- Fixed centre pin in the female half of a self-sealing helium coupling. Coupled, it holds the other half's valve open; uncoupled, it plugs its own half.
- Datum: the plane where the halves meet, positive toward the other half.
- Behind: a web from -24 to -32 mm with a central M5 thread. Six 4 mm gas holes surround it on a radius of 5.75 mm.
- Around: a spring-loaded sleeve with an 11 mm mouth and, in front of it, a recess 13.2 mm wide and 1 mm deep. Coupled, the sleeve's front is at 0. Uncoupled, it slides to 6.5 and must stop and seal there, on an 8.5 × 1.5 O-ring.
- Ahead: a valve whose face must be pushed from 0 to 6.5 mm, in a 15 mm mouth that is 4 mm deep and then widens to 19 mm at 6 mm.
- Uncoupled at 27.5 bar, gas on the sleeve's 21 mm bore and a 31 N spring pull on the pin.
- 1,500 a year.

One pin has to be pusher, stop and plug. All its working faces are round about one axis, so it is turned, from 303 stainless, which cuts well and does not rust.

- **Head:** 13 mm across and 1 mm thick, its face at 6.5 mm. It pushes the other valve open, and uncoupled it stops the sleeve and lies flush in its recess. Coupled, it stands beyond the 15 mm mouth, 1.8 mm from the mouth's inner edge, which leaves 79 mm² for gas.
- **Land:** 10.9 mm, with a groove 8.6 mm across at its root. The 11 mm mouth squeezes the O-ring there by 0.3 mm, a fifth. A cone below leads the sleeve onto the land, but not over the O-ring, which stands 0.3 mm proud of the mouth all round: at each uncoupling a sharp front edge on the mouth would shave it. So the sleeve's designer is asked for a smooth lead at that edge, 0.4 mm wide on the radius and 0.7 mm long. Uncoupled, the lead ends at 4.8 mm, level with the groove's front wall, so the O-ring still seals on the plain mouth, and the head keeps a rim 0.6 mm wide to stop the sleeve.
- **Neck:** 6.5 mm, so it clears the gas holes by 0.5 mm.
- **Thread:** M5, with a relief so that the shoulder seats on the web. The pull is 2.75 × 346 + 31 = 983 N; over the relief's 12.6 mm² that is 78 MPa.
- **Drive:** two 2 mm holes for a pin spanner, as the head must stay round and flat.

The part in CadQuery (millimetres):

```python
"""Socket stem. Its head holds the other half's valve open"""

from math import radians, tan
import cadquery as cq

M5 = (5, 0.8)
JIG_POINT = 118
MATED_LIFT = 6.5
FEMALE_MOUTH = 11
FEMALE_WEB = (-24, -32)
PINTLE_HEAD, PINTLE_NECK, PINTLE_LAND, PINTLE_GROOVE, PINTLE_HOLES = (13, 1), 6.5, 2, (4.3, 2.8, 2), (5.5, 2, 2)  # head: diameter, thickness; neck's diameter; land's lower end; groove: root radius, lower end, width; holes for a pin spanner: apart, diameter, depth


def drill_point(d, angle):
    return d / 2 / tan(radians(angle / 2))


def turn(profile):
    """Revolves a closed profile of (radius, z) about z."""
    return cq.Workplane("XZ").polyline(profile).close().revolve(360, (0, 0), (0, 1))


def blind(d, depth, angle):
    """A hole down from the head's face that ends in the drill's point."""
    bottom = MATED_LIFT - depth
    return turn([(0, MATED_LIFT), (d / 2, MATED_LIFT), (d / 2, bottom), (0, bottom - drill_point(d, angle))])


(d, thick), land, neck, r, (shoulder, end), (root, groove, wide) = PINTLE_HEAD, FEMALE_MOUTH / 2 - 0.05, PINTLE_NECK / 2, M5[0] / 2, FEMALE_WEB, PINTLE_GROOVE
stem = turn([
    (0, MATED_LIFT), (d / 2, MATED_LIFT), (d / 2, MATED_LIFT - thick), (land, MATED_LIFT - thick),
    (land, groove + wide), (root, groove + wide), (root, groove), (land, groove),
    (land, PINTLE_LAND), (neck, 0), (neck, shoulder),
    (r - 0.5, shoulder), (r - 0.5, shoulder - 1.5), (r, shoulder - 1.5),  # the thread's relief
    (r, end + 0.5), (r - 0.5, end), (0, end),
])

apart, hole_d, hole_depth = PINTLE_HOLES
hole = blind(hole_d, hole_depth, JIG_POINT)
for x in (-apart / 2, apart / 2):
    stem = stem.cut(hole.translate((x, 0, 0)))

result = stem
```
